The dust room of a robot vacuum has a hinged lid, and air that leaks in under it is suction lost. Design the seal, which travels with the lid.

Heights are from the floor. The room's mouth is about 38 mm wide and 161 to 167 mm long, with one slanted end. The lid's flat underside rests on the room's walls at z 72.9. It has a locating rib, 2 mm deep, whose outer face runs 3.9 mm inside the walls. The air outlet pierces the front wall up to z 70.3. The filter below rises to z 68.3 at one end.

The fan pulls up to 7 kPa below atmosphere in the room. The lid swings on a hinge along one long side, and opens with a finger's 4 N, so the seal must neither jam nor add much force. Dust and rinsing water reach it. One per robot, 100,000 a year.

A flat gasket under the lid would have to be squeezed along some 400 mm of edge, and the catch is too light for that. I use a lip that works sideways on the room's walls.

The lip is 0.5 mm thick and slopes up and outward. It stands 0.3 mm larger than the mouth, so it always touches. Its slope leads it in as the lid swings shut. The groove behind the lip opens upward, to the side where air would leak in. Suction therefore spreads the lip against the wall, and it seals harder as the fan pulls harder.

The lip drags most when the lid opens, because its edge then points the way it moves. Bent by 0.3 mm, a lip 0.85 mm thick would press on the walls with some 0.01 N/mm, or 4 N round the mouth. Dry EPDM grips ABS with a friction near 1, so the seal alone would take up the finger's 4 N, and it might wedge. At 0.5 mm the lip presses a fifth as hard, with 0.8 N. Dry, it could still wedge, so its outer face and edge get a slip coat with a friction of 0.3 at most. The drag is then under 0.5 N. The coat is kept off the band, where the glue must hold.

It touches at z 71.6 to 71.85, above the air outlet, and the whole seal ends at z 69.6, clear of the filter.

A band 1.8 mm wide carries the lip. It fits round the lid's rib with 0.1 mm to spare and is glued there. Soft EPDM, 40 Shore A, bears water and is pressed in one piece.

The model, in CadQuery:

```python
"""Dust seal. Its lip slopes up and outward: that leads it in, and the suction presses it on the dust room's walls."""

import math
import cadquery as cq

DRAFT = 0.6
THIN = 1.6
SPLIT = 22  # the chassis is widest here
TANK_SIDE = [(92, 66), (94, 89), (103, 125)]
TANK_FRONT = TANK_SIDE[0][1]
TANK_STEP = 2  # rides on the bay's ledges
TANK_Z = (12, 72.9)
DUST_X, DUST_Y = 68, 106


def lean(height, draft=DRAFT):
    """What a wall of this height gains or loses by its draft."""
    return height * math.tan(math.radians(draft))


def dust_mouth(more, z):
    """The dust room's outline at the tank's rim, grown by more and drawn at height z."""
    (x0, _), (x1, y1), (x2, y2) = TANK_SIDE
    side = TANK_STEP + lean(TANK_Z[1] - SPLIT) - THIN
    front = TANK_FRONT + THIN
    back_x = x1 + (x2 - x1) * (DUST_Y - y1) / (y2 - y1)
    corners = [
        (DUST_X, front),
        (DUST_X, DUST_Y),
        (-back_x - side, DUST_Y),
        (-x1 - side, y1),
        (-x0 - side, front),
    ]
    return (
        cq.Workplane("XY", origin=(0, 0, z))
        .polyline(corners)
        .close()
        .offset2D(more, "intersection")
    )


LIP_Z = TANK_Z[1] - 1.3

top, foot = TANK_Z[1], LIP_Z - 2

# 40 Shore A, with a slip coat on the lip's outer face and edge
seal = dust_mouth(0.3, LIP_Z).extrude(0.25)
seal = seal.union(dust_mouth(0.3, LIP_Z).extrude(foot - LIP_Z, taper=48))
seal = seal.cut(dust_mouth(-0.17, LIP_Z + 0.25).extrude(-1.75, taper=48))  # leaves the lip 0.5 thick, down to its root
seal = seal.union(dust_mouth(-2, foot).extrude(top - foot))
seal = seal.cut(dust_mouth(-3.8, foot).extrude(top - foot))

result = seal
```
